A rubber blast hose follows the swinging arm of a wall-blasting robot. This part holds the hose at the arm's root.

Section seen along the arm, from the arm's axis, y to the right and z away from the wall; x runs rearward from the swing axis.
- Arm clamp: a flat side at y 32, from z −34 to 17, with M5 threads at x −15 and 5, z −19. Above it lies a 45° face, 35 mm from the arm's axis. The clamp runs from x −58 to 27.
- Hose: 48 mm outside, parallel to the arm, its axis at y 49.5, z 49.5.
- The hose must not slip under a 50 N pull, nor be cut where it flexes beside the part.
- Crews change hoses on site with a hexagon key, without taking this part off.
- Outdoors, in grit. 60 a year.

The hose's axis lies 70 mm from the arm's, and the 45° face is halfway. An octagon 70 mm across its flats therefore turns one flat to that face while it surrounds the hose. This flat is cut back to stay 2 mm clear, so that only a 10 mm thick leg seats on the clamp's side, where it takes the two M5 screws.

Ring and leg are one piece, milled from 6061-T6 as a 32 mm long profile, tumbled and anodised. At 60 a year a profile cut from plate needs no tooling.

The bore is 47.9 mm, just under the hose. A 2 mm slit on the outer side lets one M5 pinch screw close it further, so the hose can be released with a key while the ring stays on the arm. The screw's head is sunk into the octagon. Both mouths of the bore have a radius of 3 mm, since the rubber flexes there. A 0.5 mm chamfer would leave two edges, and from a sharp mouth tumbling takes off only a few tenths of a millimetre: either can cut the hose. The ring's wall of at least 8.9 mm has room for the radius, and between the two mouths 26 mm of the bore still grip the hose.

The model, in CadQuery:

```python
"""Hose ring."""

import math
import cadquery as cq

MOUTH_R = 3  # radius of both mouths of the bore, where the hose flexes
PITCH = {3: 0.5, 4: 0.7, 5: 0.8, 6: 1, 8: 1.25, 12: 1.5, 16: 1.5, 25: 1.5}
CLEAR = {3: 3.4, 4: 4.5, 5: 5.5, 6: 6.6, 8: 9, 12: 13.5, 16: 17}
SINK = {5: 10, 6: 11, 8: 15}  # counterbores
DRILL_POINT = 140
ROOT_HALF = 32
ROOT_BEVEL = 35
HOSE_D = 48
HOSE_RING_AF = 70
HOSE_RING_X = -5
HOSE_RING_L = 32
HOSE_LEG = 10
HOSE_GRIP = HOSE_D - 0.1
HOSE_OFF = (ROOT_BEVEL + HOSE_RING_AF / 2) * math.sqrt(0.5)
RING_SCREWS = [(-15, -19), (5, -19)]


def tapped(place, d, depth):
    """Blind tapped holes, drilled three pitches deeper than the thread."""
    pitch = PITCH[d]
    core, floor = round(d - pitch + 0.01, 1), depth + 3 * pitch
    point = core / 2 / math.tan(math.radians(DRILL_POINT / 2))
    return (
        cq.Workplane("XZ", origin=place)
        .polyline([(0, 0), (d / 2, 0), (d / 2, -depth), (core / 2, -depth), (core / 2, -floor), (0, -floor - point)])
        .close()
        .revolve(360, (0, 0), (0, 1))
    )


BEVEL_SUM = ROOT_BEVEL * math.sqrt(2)
PINCH_Y, PINCH_Z = HOSE_OFF + 29, HOSE_OFF + 11

flat = HOSE_RING_AF / 2
short = flat * math.tan(math.pi / 8)
ring = [(HOSE_OFF + y, HOSE_OFF + z) for y, z in ((short, -flat), (flat, -short), (flat, short), (short, flat), (-short, flat), (-flat, short), (-flat, 3 - short))]
leg = [(ROOT_HALF, BEVEL_SUM - ROOT_HALF + 3), (ROOT_HALF, -27), (ROOT_HALF + HOSE_LEG, -27), (ROOT_HALF + HOSE_LEG, HOSE_OFF - flat)]

clamp = (
    cq.Workplane("YZ", origin=(HOSE_RING_X, 0, 0))
    .polyline(ring + leg)
    .close()
    .extrude(HOSE_RING_L / 2, both=True)
    .edges(cq.selectors.NearestToPointSelector((HOSE_RING_X, *leg[0])))
    .fillet(6.5)
    .edges(cq.selectors.NearestToPointSelector((HOSE_RING_X, *leg[-1])))
    .fillet(6.5)
)
clamp = (
    clamp.copyWorkplane(cq.Workplane("YZ", origin=(HOSE_RING_X + HOSE_RING_L / 2, HOSE_OFF, HOSE_OFF)))
    .hole(HOSE_GRIP, HOSE_RING_L)
    .edges(cq.selectors.RadiusNthSelector(-1))
    .fillet(MOUTH_R)  # before the slit parts them
)
slit = cq.Workplane("XY", origin=(0, HOSE_OFF, HOSE_OFF)).box(80, 40, 2, centered=(True, False, True))
clamp = clamp.cut(slit)
clamp = (
    clamp.copyWorkplane(cq.Workplane("XY", origin=(HOSE_RING_X, PINCH_Y, HOSE_OFF + flat)))
    .cboreHole(CLEAR[5], SINK[5], HOSE_OFF + flat - PINCH_Z, flat)
)
clamp = clamp.cut(tapped((HOSE_RING_X, PINCH_Y, HOSE_OFF - 1), 5, 10))
clamp = (
    clamp.copyWorkplane(cq.Workplane("XZ", origin=(0, ROOT_HALF, 0)))
    .pushPoints(RING_SCREWS)
    .hole(CLEAR[5], HOSE_LEG)
)

result = clamp
```
